This base anchors a robot arm to a factory floor by four M20 bolts on a 500 mm square. Heights run from the floor, distances from the vertical slewing axis. The slewing reducer's fixed side seats at 190 mm: pilot Ø236, twelve M12 screws from below on a 190 mm circle, one 10 mm locating pin. Its case turns above, Ø284 down to 200 mm and Ø340 down to 237 mm, and the turret turns from 261 mm up. A Ø70 cable tube is pressed in on the axis, its foot at 174 mm. Cables enter behind, through a 160 × 120 mm window centred 98 mm up in a face 300 mm back. A connector plate closes it with six M5 screws, in two rows of three, 89 mm apart in the row and 140 mm from row to row. Inside, the harness clip and two earth wires need an M6 thread each. A Ø35 stop pin stands 205 mm back and takes 41 kN at 243 mm from a turret lug, which sweeps round 193 to 214 mm out and reaches down to that height. Lifting brackets need four M16 on 150 × 62 mm each side. Old reducer grease comes down between the tube and the reducer's Ø104 bore, and must drain sideways. Tilting peaks near 8,500 N m; 300 a year.

The base has to bring 8,500 N m of tilt from a 236 mm seat out to bolts 500 mm apart, and leave room for cables inside. A hollow cone does both: 564 mm across at the foot, 400 at the top, with walls of 12 to 14 mm. When the arm tilts it over one corner, the far bolt, even with no help from the two at the sides, pulls 8,500 / 0.707 = 12 kN, which an M20 takes easily. The foot is 22 mm thick.

At 300 a year it is sand cast in ductile iron on one main core, which also leaves the rear window. The foot is relieved by 4 mm between four corner pads, so its whole underside needn't be milled. The reducer sits on a deck 21 mm thick, in a ground seat.

The stop pin stands in a socket 55 mm deep, whose boss hangs inside the connector box. Cast pads on the cone's two flats, with bosses behind them, give the M16 threads their 32 mm. The grease runs down an 8 mm hole, then through a rib under the deck to a plug in one flat.

The model, in CadQuery:

```python
"""Base."""

import math
import cadquery as cq

STOCK, DRAFT, LEAD = 3, 1.5, 1  # on machined faces of castings; degrees; lead-in chamfer
BREAK = 0.5  # off the cut edges that a hand meets; where no chamfer mill gets at one, the casting has a bevel that ends LEAD under the finished face
PITCH = {5: 0.8, 6: 1, 16: 2, 18: 1.5}  # M18 is the fine thread of a taper plug
DRILL_POINT = 0.3  # a drill's cone, for each mm of its diameter
CLEAR = {8: 9, 12: 13.5}
SEAT = {12: 20}  # counterbores
NOTCH_W, NOTCH_H = 6, 3  # each axis has a pair of notches that line up at its zero and take a gauge key

RV1_OUT_D, RV1_OUT = 236, 71  # the reducer's output: diameter and height
RV1_CIRCLE, RV1_COUNT, RV1_FIRST = 190, 12, 15  # its M12 screws
RV1_DOWEL = (10, 20)  # the diamond pin between the output's first two screws: diameter, length


def polar(r, angle):
    return (r * math.cos(math.radians(angle)), r * math.sin(math.radians(angle)))


def corners(u, v):
    return [(a * u, b * v) for a, b in ((1, 1), (-1, 1), (-1, -1), (1, -1))]


def facing(way, x=0, y=0, z=0):
    """The plane through x, y, z that looks along "+x", "-y" and so on. Its u is x, or y where it looks along x."""
    normal = tuple((way[1] == a) * (1 if way[0] == "+" else -1) for a in "xyz")
    return cq.Plane((x, y, z), (0, 1, 0) if way[1] == "x" else (1, 0, 0), normal)


def shape(points, rounds=()):
    """A polygon as a sketch; rounds: (corner's number, radius)."""
    sketch = cq.Sketch().polygon([*points, points[0]])
    for k, r in rounds:
        sketch = sketch.reset().vertices(cq.selectors.NearestToPointSelector((*points[k], 0))).fillet(r)
    return sketch.reset()


def rounded(width, height, r):
    """A rectangle with round corners."""
    return cq.Sketch().rect(width, height).vertices().fillet(r).reset()


def spun(profile, rounds=()):
    """A body of revolution about z, from (radius, height) corners; rounds: (corner's number, radius)."""
    return cq.Workplane("XZ").placeSketch(shape(profile, rounds)).revolve(360, (0, 0, 0), (0, 1, 0))


def drilled(plane, points, profile):
    """The room that a turned cutter clears at each point of a face."""
    tool = spun(profile).val()
    return cq.Workplane(plane).pushPoints(points).eachpoint(lambda loc: tool.moved(loc), True)


def tapped(plane, points, m, depth, broken=False):
    """Blind tapped holes; a broken one has a chamfer at its mouth."""
    r, core, end = m / 2, (m - PITCH[m]) / 2, -depth - 3 * PITCH[m]
    mouth = [(r, -BREAK), (r + BREAK, 0), (r + BREAK, 1)] if broken else [(r, 1)]
    return drilled(plane, points, [(0, end), (core, end), (core, -depth), (r, -depth), *mouth, (0, 1)])


FOOT, FOOT_T, FOOT_RELIEF, FOOT_PAD, FOOT_PATTERN = 600, 22, 4, 125, 500  # one M20 floor bolt in each corner
FOOT_HOLE, FOOT_SPOT = 22, (39, 2)  # its hole, and its spot face's diameter and depth
FOOT_SIDE_Y, FOOT_FRONT_X, FOOT_BEVEL = 224, 291, 14  # where the hollowed sides pass; the bevel of the corners
CONE_R, CONE_TOP_R, CONE_Z, CONE_FLAT = 282, 200, 238, 213
RIM_R, RIM_Z, WELL_R, BASE_WALL = 189, 255, 174, 12
DECK_Z, DECK_UNDER, DECK_HOLE = 194, 169, 60
J1_TUBE_D, J1_TUBE_Z = 70, 174  # cable tube: its seat and lower end
BOX_Y, BOX_Z, BOX_DRAFT, WINDOW = 106, 182, 1, (160, 120)
BOX_X, WINDOW_Z = -FOOT / 2, 98
LIFT_X, LIFT_Z, LIFT_Y, LIFT_PAD = 75, (58, 120), 234, 30  # transport threads M16 x 32
STOP_X = -205
STOP_D = 35
STOP_Z = 127
STOP_RECESS = (-183, 70)
STOP_UNDER_Z, STOP_EAR = 115, 29  # the underside of the socket's boss also bears the harness's clip and two earth screws
STOP_UNDER = facing("-z", STOP_X, 0, STOP_UNDER_Z)
BASE_EARTHS = [polar(STOP_EAR, angle) for angle in (135, 90)]
OUTLET_Y, OUTLET_Z, OUTLET_D, OUTLET_M, OUTLET_RIB = 47, 174, 8, 18, (14, 37, 159)  # the rib's half width, inner end and underside
TURRET_Z = 261
J1_SEAT = TURRET_Z - RV1_OUT
REAR = facing("-x", BOX_X, 0, WINDOW_Z)
REAR_BOLTS = corners(89, 70) + [(0, 70), (0, -70)]


def foot_outline():
    half, end = FOOT / 2, FOOT / 2 - FOOT_PAD
    cut = half - FOOT_BEVEL
    wire = (
        cq.Workplane("XY")
        .moveTo(-end, half)
        .lineTo(-cut, half)
        .lineTo(-half, cut)
        .lineTo(-half, -cut)
        .lineTo(-cut, -half)
        .lineTo(-end, -half)
        .threePointArc((0, -FOOT_SIDE_Y), (end, -half))
        .lineTo(cut, -half)
        .lineTo(half, -cut)
        .lineTo(half, -end)
        .threePointArc((FOOT_FRONT_X, 0), (half, end))
        .lineTo(half, cut)
        .lineTo(cut, half)
        .lineTo(end, half)
        .threePointArc((0, FOOT_SIDE_Y), (-end, half))
        .close()
        .val()
    )
    face = cq.Face.makeFromWires(wire)
    face = face.fillet2D(8, [v for v in face.Vertices() if abs(v.X) + abs(v.Y) > FOOT - FOOT_BEVEL - 1])
    return cq.Sketch().face(face.outerWire())


def base_room():
    """The hollow of cone and connector box, open below and at the rear."""
    slope, inside = (CONE_R - CONE_TOP_R) / (CONE_Z - FOOT_T), CONE_R - BASE_WALL - 2
    room = spun(
        [(0, -10), (inside, -10), (inside - 1, FOOT_T), (inside - 1 - slope * (DECK_UNDER - FOOT_T), DECK_UNDER), (0, DECK_UNDER)],
        [(3, 14)],
    )
    room = room.intersect(
        cq.Workplane("XY", origin=(0, 0, -12)).rect(2 * FOOT, 2 * (CONE_FLAT - BASE_WALL)).extrude(200, taper=DRAFT)
    )
    lift_bosses = cq.Sketch().rarray(2 * LIFT_X, 2 * CONE_FLAT, 2, 2).rect(34, 56).reset().vertices().fillet(10).reset()
    room = room.cut(cq.Workplane(facing("-z", z=DECK_UNDER + 1)).placeSketch(lift_bosses).extrude(180, taper=1))
    room = room.union(
        cq.Workplane("XY", origin=(BOX_X + 14 + 70, 0, -10))
        .placeSketch(rounded(140, 2 * (BOX_Y - 10), 8))
        .extrude(BOX_Z - 2, taper=DRAFT)
    )
    room = room.union(
        cq.Workplane("YZ", origin=(BOX_X - 10, 0, WINDOW_Z)).placeSketch(rounded(*WINDOW, 10)).extrude(40)
    )
    room = room.cut(
        cq.Workplane("XY", origin=(STOP_X, 0, STOP_UNDER_Z - STOCK))
        .slot2D(2 * STOP_EAR - 20 + 56, 56, 90)
        .extrude(70, taper=-DRAFT)
    )
    half, end, under = OUTLET_RIB
    return room.cut(
        cq.Workplane("XZ", origin=(0, CONE_FLAT, under + half))
        .placeSketch(rounded(2 * half, 2 * half, 8))
        .extrude(CONE_FLAT - end)
    )


def box_bevel(reach=7):
    """What the casting lacks round the connector face."""
    ends = []
    for grow in (-reach, reach):
        foot = BOX_Y + 2 + grow
        top = foot - (BOX_Z + grow - FOOT_RELIEF) * math.tan(math.radians(BOX_DRAFT))
        ends.append(shape([(foot, 0), (top, BOX_Z + grow), (-top, BOX_Z + grow), (-foot, 0)], [(1, 12 + grow), (2, 12 + grow)]))
    kept = (
        cq.Workplane("YZ", origin=(BOX_X + LEAD - reach, 0, 0))
        .placeSketch(ends[0], ends[1].moved(cq.Location(cq.Vector(0, 0, 2 * reach))))
        .loft(ruled=True)
    )
    block = cq.Workplane("XY").box(reach + 1, FOOT, 2 * RIM_Z, centered=(False, True, True)).translate((BOX_X - 1, 0, 0))
    return block.cut(kept)


def base_casting():
    lean = math.tan(math.radians(DRAFT))
    cone = spun(
        [(0, 10), (CONE_R + 6, 10), (CONE_R + 6, FOOT_T - 1), (CONE_R, FOOT_T + 1), (CONE_TOP_R, CONE_Z), (RIM_R, CONE_Z + 1), (RIM_R - 1, RIM_Z), (0, RIM_Z)],
        [(3, 8), (4, 7), (5, 3), (6, 5)],
    )
    flat = [(CONE_FLAT, FOOT_T + 1), (CONE_FLAT + 6, FOOT_T - 1), (CONE_FLAT + 6, 0), (FOOT, 0), (FOOT, RIM_Z), (CONE_FLAT - lean * RIM_Z, RIM_Z)]
    side = cq.Workplane("YZ").placeSketch(shape(flat, [(0, 5)])).extrude(FOOT, both=True)
    cone = cone.cut(side).cut(side.mirror("XZ"))

    casting = (
        cq.Workplane("XY", origin=(0, 0, FOOT_RELIEF))
        .placeSketch(foot_outline())
        .extrude(FOOT_T - FOOT_RELIEF, taper=DRAFT)
        .faces(">Z")
        .edges()
        .fillet(3)
    )
    pads = (
        cq.Sketch()
        .rarray(FOOT - FOOT_PAD, FOOT - FOOT_PAD, 2, 2)
        .rect(FOOT_PAD - 2, FOOT_PAD - 2)
        .reset()
        .vertices()
        .fillet(24)
        .reset()
    )
    casting = casting.union(cq.Workplane(facing("-z", z=FOOT_RELIEF)).placeSketch(pads).extrude(FOOT_RELIEF, taper=3))
    casting = casting.union(cone)

    foot = BOX_Y + 2
    top = foot - (BOX_Z - FOOT_RELIEF) * math.tan(math.radians(BOX_DRAFT))
    section = shape([(foot, FOOT_RELIEF), (top, BOX_Z), (-top, BOX_Z), (-foot, FOOT_RELIEF)], [(1, 3), (2, 3)])
    box = cq.Workplane("YZ", origin=(BOX_X, 0, 0)).placeSketch(section).extrude(135)
    casting = casting.union(box.cut(box_bevel()))
    casting = casting.cut(
        cq.Workplane("XY", origin=(STOP_RECESS[0] - 40, 0, BOX_Z))
        .placeSketch(rounded(78, 2 * STOP_RECESS[1], 12))
        .extrude(RIM_Z - BOX_Z + 2, taper=-1)
    )

    start = CONE_FLAT - 8
    for way, y, end in (("-y", -start, "<Y"), ("+y", start, ">Y")):
        casting = casting.union(
            cq.Workplane(facing(way, 0, y, sum(LIFT_Z) / 2))
            .pushPoints([(-LIFT_X, 0), (LIFT_X, 0)])
            .slot2D(LIFT_Z[1] - LIFT_Z[0] + LIFT_PAD + 4, LIFT_PAD + 4, 90)
            .extrude(LIFT_Y - start, taper=4)
            .faces(end)
            .edges()
            .fillet(3)
        )

    casting = casting.cut(spun([(0, DECK_Z), (WELL_R - 2, DECK_Z), (WELL_R, RIM_Z + 1), (0, RIM_Z + 1)], [(1, 8)]))
    casting = casting.cut(spun([(0, DECK_UNDER - 1), (DECK_HOLE / 2, DECK_UNDER - 1), (DECK_HOLE / 2 + 1, DECK_Z + 1), (0, DECK_Z + 1)]))
    return casting.cut(base_room())


part = base_casting()

# floor bolts, with their spot faces
r, spot, seat = FOOT_HOLE / 2, FOOT_SPOT[0] / 2, FOOT_T - FOOT_SPOT[1]
part = part.cut(
    drilled(
        facing("+z"),
        corners(FOOT_PATTERN / 2, FOOT_PATTERN / 2),
        [(0, -1), (r, -1), (r, seat - BREAK), (r + BREAK, seat), (spot, seat), (spot, FOOT_T - BREAK), (spot + BREAK, FOOT_T), (spot + BREAK, FOOT_T + 1), (0, FOOT_T + 1)],
    )
)

# J1 carrier screws
r, head = CLEAR[12] / 2, SEAT[12] / 2
part = part.cut(
    drilled(
        facing("-z", z=DECK_UNDER),
        [polar(RV1_CIRCLE / 2, RV1_FIRST + 360 * k / RV1_COUNT) for k in range(RV1_COUNT)],
        [(0, DECK_UNDER - DECK_Z), (r, DECK_UNDER - DECK_Z), (r, -2), (head, -2), (head, 1), (0, 1)],
    )
)

# cable way
r = DECK_HOLE / 2
part = part.cut(
    spun([(0, DECK_UNDER - 2), (r + 3, DECK_UNDER - 2), (r + 3, DECK_UNDER), (r - BREAK, DECK_UNDER + 3 + BREAK), (0, DECK_UNDER + 3 + BREAK)])
)

# stop boss, stop screw and socket, clip and earth screws
part = part.cut(cq.Workplane(STOP_UNDER).rect(58, 2 * STOP_EAR + 38).extrude(STOCK + 1))
part = part.cut(
    cq.Workplane("XY", origin=(STOP_X, 0, STOP_UNDER_Z - 1)).circle(CLEAR[8] / 2).extrude(STOP_Z - STOP_UNDER_Z + 2)
)
part = part.cut(cq.Workplane("XY", origin=(STOP_X, 0, STOP_Z)).circle(STOP_D / 2).extrude(BOX_Z - STOP_Z + 2))
part = part.cut(tapped(STOP_UNDER, [(0, -STOP_EAR), *BASE_EARTHS], 6, 14))

# J1 carrier seat and tube seat
r, tube = RV1_OUT_D / 2, J1_TUBE_D / 2
part = part.cut(
    spun([
        (0, J1_TUBE_Z), (tube, J1_TUBE_Z), (tube, J1_SEAT - LEAD), (tube + LEAD, J1_SEAT),
        (r, J1_SEAT), (r, DECK_Z - LEAD), (r + LEAD, DECK_Z), (r + LEAD, DECK_Z + 1), (0, DECK_Z + 1),
    ])
)

# J1 grease way
part = part.cut(
    cq.Workplane("XY", origin=(0, OUTLET_Y, OUTLET_Z)).circle(OUTLET_D / 2).extrude(J1_SEAT - OUTLET_Z + 1)
)

# The reamed hole that clocks the base on the reducer's output. The pin is pressed home in it.
r, depth = RV1_DOWEL[0] / 2, RV1_DOWEL[1] / 2
part = part.cut(
    drilled(
        facing("+z", z=J1_SEAT),
        [polar(RV1_CIRCLE / 2, -(RV1_FIRST + 180 / RV1_COUNT))],
        [(0, -depth - 1), (r - 0.1, -depth - 1), (r - 0.1, -depth), (r, -depth), (r, -BREAK), (r + BREAK, 0), (r + BREAK, 1), (0, 1)],
    )
)

# J1 zero
part = part.cut(
    cq.Workplane("XY", origin=(0, (WELL_R + RIM_R) / 2, RIM_Z - NOTCH_H))
    .slot2D(RIM_R - WELL_R + 4 + NOTCH_W, NOTCH_W, 90)
    .extrude(NOTCH_H + 2)
)

# connector plate screws
part = part.cut(tapped(REAR, REAR_BOLTS, 5, 10))

# J1 grease outlet and passage
r, core, depth = OUTLET_M / 2, (OUTLET_M - PITCH[OUTLET_M]) / 2, CONE_FLAT - 5 - OUTLET_Y
part = part.cut(
    drilled(
        facing("+y", 0, CONE_FLAT - 5, OUTLET_Z),
        [(0, 0)],
        [(0, -depth - DRILL_POINT * 2 * core), (core, -depth), (core, -12), (r, -12), (r, 2), (0, 2)],
    )
)

# transport threads
for way, y in (("-y", -LIFT_Y), ("+y", LIFT_Y)):
    part = part.cut(
        tapped(facing(way, 0, y, sum(LIFT_Z) / 2), corners(LIFT_X, (LIFT_Z[1] - LIFT_Z[0]) / 2), 16, 32, broken=True)
    )

result = part
```
